The thumb of a prosthetic hand swings about an upright 3 mm axle and bends about a level axis. This block links the two, 120 a year. From the axle at the swing wheel's mid-height, the bending axis lies 20 mm out and 8.5 mm up. The block turns between a shelf 7.5 mm below and a lug 21.4 mm above. The swing drive reaches 7.3 mm above and below mid-height, and as far from the axle on the side to which the thumb swings open. Two swing levers, 1.5 mm thick and 11 mm wide at the pins, lie 2.5 to 4 mm above and below mid-height, with holes for 2 mm pins 10 mm out and 3.2 mm to each side. They bring up to 0.99 N m. Two more levers stand upright, 2.5 to 4 mm either side of the thumb's middle, with M1.6 threads 4.5 mm out, at 10.4 and 15.8 mm up. They take 1.48 N m. Side plates lie against it 10.3 mm from the middle, with 2 mm thread-forming screws 10.3 mm out, at 2.5 mm up and 3.8 mm down. The thumb's root turns at 8.6 mm radius and ends 9 mm from the middle; from 9.25 mm on, the side plates have flanges of 9.3 mm radius round the same axis. The swing wheel should not show.

Levers come in from two directions, so the block is mostly slots, which sintered PA12 gives without tools. It prints with the axle's bore upright.

The swing levers slide into level slots, and two pins from below go through levers and block. The pins stand 10.5 mm from the axle, so 0.99 N m puts 0.99 / (2 × 0.0105) = 47 N on each. About 6 mm of each pin bears in nylon, or 4 MPa. Their bores are reamed to 2.03 mm, so the pins hold in the levers and slip into the block.

Above the swing drive a neck closes round the axle for 13.3 mm and steadies the thumb. The upright levers sit in slots beside it, with their screws coming in from both side plates.

The front is hollowed to 9 mm radius round the bending axis, which leaves 0.4 mm to the thumb's root. A thin curved apron between the swing levers hides the wheel.

The model, in CadQuery:

```python
"""Thumb base. Z runs up the swing axle and counts from the floor, with the swing wheel's mid-height at 131; the thumb lies toward -Y."""

import math
import cadquery as cq

WHEEL_W = 5
PIN_D = 2
AXLE_D = 3
BLOCK_TOP = 4.8
LEVER_T, LEVER_R, LEVER_END, LEVER_THREAD = 1.5, 6, 2.3, 1.6
LEVER_IN, LEVER_OUT = WHEEL_W / 2, WHEEL_W / 2 + LEVER_T
STOP_REACH, STOP_TOP, STOP_ROUND = 7.3, 8, 0.3  # a lever's heel, which stops it on its drive's housing
STOP_HEEL = ((0, 0), (LEVER_R, 0), (LEVER_R, BLOCK_TOP), (STOP_REACH, BLOCK_TOP), (STOP_REACH, 5.8), (5, STOP_TOP), (2, STOP_TOP), (0, LEVER_R))  # as it lies on the housing when the joint is open
FIT = 0.2
LEAD_IN = 0.3
FRONT = -8.2
APRON_IN = 6.9
APRON_SWEEP = (112, 145)
DRUM_R = 4.9
SWING_AT = (-25.5, -22.6, 131)
THUMB_OUT, THUMB_Z = 20, 139.5  # its flexion axis, from the swing axis and from the floor
THUMB_OPEN = 49
SWING_PIN_DEPTH = 11
BASE_FOOT, BASE_NECK, BASE_TOP, BASE_LUG, BASE_BACK = 124.5, 138.7, 152, 5.5, 7.6
THUMB_HALF = 9
PLATE_IN = 10.3
THUMB_FLANGE_R = 9.3
SWING_PINS = ((-3.2, 10), (3.2, 10))
THUMB_LEVER_SCREWS = ((15.5, 7.3), (15.5, 1.9))
LEVER_RELIEF_AT, LEVER_RELIEF_R = (4.9, 10.1), 4  # a hollow in the thumb lever's edge clears the housing when the thumb is closed
BASE_SCREWS = ((9.7, -6), (9.7, -12.3))
THUMB_ROOT_R = 8.6
CLEAR = {1.6: 1.8, 2: 2.2, 3: 3.4}  # clearance holes
PILOT = 1.6
NYLON_SLIP = 0.03


def polar(radius, angle):
    """A place (u, v) on a sketch, with the angle counted from v toward u."""
    return radius * math.sin(math.radians(angle)), radius * math.cos(math.radians(angle))


def led_bore(d, start, depth, lead=LEAD_IN):
    """An upward bore with a chamfer where its pin enters, at start."""
    return (
        cq.Workplane("XZ", origin=start)
        .polyline([(0, 0), (d / 2 + lead, 0), (d / 2, lead), (d / 2, depth), (0, depth)])
        .close()
        .revolve(360, (0, 0), (0, 1))
    )


def belt(plane, *circles):
    """The outline of a belt round circles (u, v, r), listed counter-clockwise."""
    count = len(circles)
    normals = []
    for a, b in zip(circles, circles[1:] + circles[:1]):
        normals.append(math.atan2(b[1] - a[1], b[0] - a[0]) - math.acos((a[2] - b[2]) / math.dist(a[:2], b[:2])))

    def on(c, t):
        return c[0] + c[2] * math.cos(t), c[1] + c[2] * math.sin(t)

    path = plane.moveTo(*on(circles[0], normals[-1]))
    for k, circle in enumerate(circles):
        first, last = normals[k - 1], normals[k]
        path = path.threePointArc(on(circle, first + (last - first) % math.tau / 2), on(circle, last))
        path = path.lineTo(*on(circles[(k + 1) % count], last))
    return path.close()


def thumb_lever_slot():
    """The room for the thumb lever on the +X side."""
    x0, x1 = LEVER_IN - FIT, LEVER_OUT + FIT / 2
    thickness = x1 - x0

    def plane():
        return cq.Workplane("YZ", origin=(x0, -THUMB_OUT, THUMB_Z))

    heel = (
        plane()
        .polyline(STOP_HEEL)
        .close()
        .extrude(thickness)
        .edges(cq.selectors.NearestToPointSelector(((x0 + x1) / 2, LEVER_R - THUMB_OUT, BLOCK_TOP + THUMB_Z)))
        .fillet(STOP_ROUND)
        .rotate((0, -THUMB_OUT, THUMB_Z), (1, -THUMB_OUT, THUMB_Z), -THUMB_OPEN - 90)
    )
    lever = (
        belt(plane(), (0, 0, DRUM_R), *[(y, z, LEVER_END) for y, z in THUMB_LEVER_SCREWS[::-1]])
        .extrude(thickness)
        .cut(plane().moveTo(*LEVER_RELIEF_AT).circle(LEVER_RELIEF_R).extrude(thickness))
        .union(plane().circle(LEVER_R).extrude(thickness))
        .union(heel)
    )
    return lever.faces("<X").wires().toPending().offset2D(0.1).extrude(thickness, combine=False)


pivot = (-THUMB_OUT, THUMB_Z)
part = (
    cq.Workplane("YZ")
    .polyline([
        (-13, BASE_FOOT), (-BASE_BACK, BASE_FOOT), (-BASE_BACK, BASE_NECK), (-2, BASE_NECK),
        (-2, BASE_TOP), (-6.8, BASE_TOP), (-10.8, THUMB_Z), (-13, THUMB_Z - 6),
    ])
    .close()
    .extrude(PLATE_IN, both=True)
)
part = part.union(
    belt(
        cq.Workplane("XY", origin=(0, 0, BASE_NECK)),
        (0, 0, BASE_LUG), (-PLATE_IN + 2, -3, 2), (PLATE_IN - 2, -3, 2),
    ).extrude(BASE_TOP - BASE_NECK)
)

# an apron hides the swing drive's wheel
apron_end = 180 - APRON_SWEEP[0]
apron = (
    cq.Workplane("XY", origin=(0, 0, SWING_AT[2]))
    .moveTo(*polar(APRON_IN, apron_end))
    .lineTo(*polar(-FRONT, apron_end))
    .threePointArc(polar(-FRONT, (apron_end + 90) / 2), (-FRONT, 0))
    .lineTo(-FRONT, -BASE_BACK)
    .lineTo(0, -BASE_BACK)
    .lineTo(0, -APRON_IN)
    .threePointArc(polar(APRON_IN, (apron_end + 180) / 2), polar(APRON_IN, apron_end))
    .close()
    .extrude(LEVER_IN - FIT, both=True)
)
part = part.union(apron)

part = part.cut(cq.Workplane("YZ", origin=(0, *pivot)).circle(THUMB_ROOT_R + 0.4).extrude(PLATE_IN, both=True))
for side in (-1, 1):
    part = part.cut(
        cq.Workplane("YZ", origin=(side * THUMB_HALF, *pivot))
        .circle(THUMB_FLANGE_R + 0.3)
        .extrude(side * (PLATE_IN - THUMB_HALF))
    )
part = part.cut(led_bore(AXLE_D + 0.2, (0, 0, BASE_NECK), BASE_TOP - BASE_NECK))

slot = thumb_lever_slot()
part = part.cut(slot).cut(slot.mirror("YZ"))
for side in (-1, 1):
    part = part.cut(
        cq.Workplane("XY", origin=(0, -7, SWING_AT[2] + side * (LEVER_IN - FIT)))
        .rect(2 * 5.7, 14)
        .extrude(side * (LEVER_OUT - LEVER_IN + 2 * FIT))
    )

for x, y in SWING_PINS:
    part = part.cut(led_bore(PIN_D + NYLON_SLIP, (x, -y, BASE_FOOT), SWING_PIN_DEPTH + 1.2))
part = part.cut(
    cq.Workplane("YZ", origin=(0, *pivot))
    .pushPoints(THUMB_LEVER_SCREWS)
    .circle(CLEAR[LEVER_THREAD] / 2)
    .extrude(PLATE_IN, both=True)
)
for side in (-1, 1):
    part = part.cut(
        cq.Workplane("YZ", origin=(side * 5.3, *pivot))
        .pushPoints(BASE_SCREWS)
        .circle(PILOT / 2)
        .extrude(side * (PLATE_IN - 5.3))
    )

result = part
```
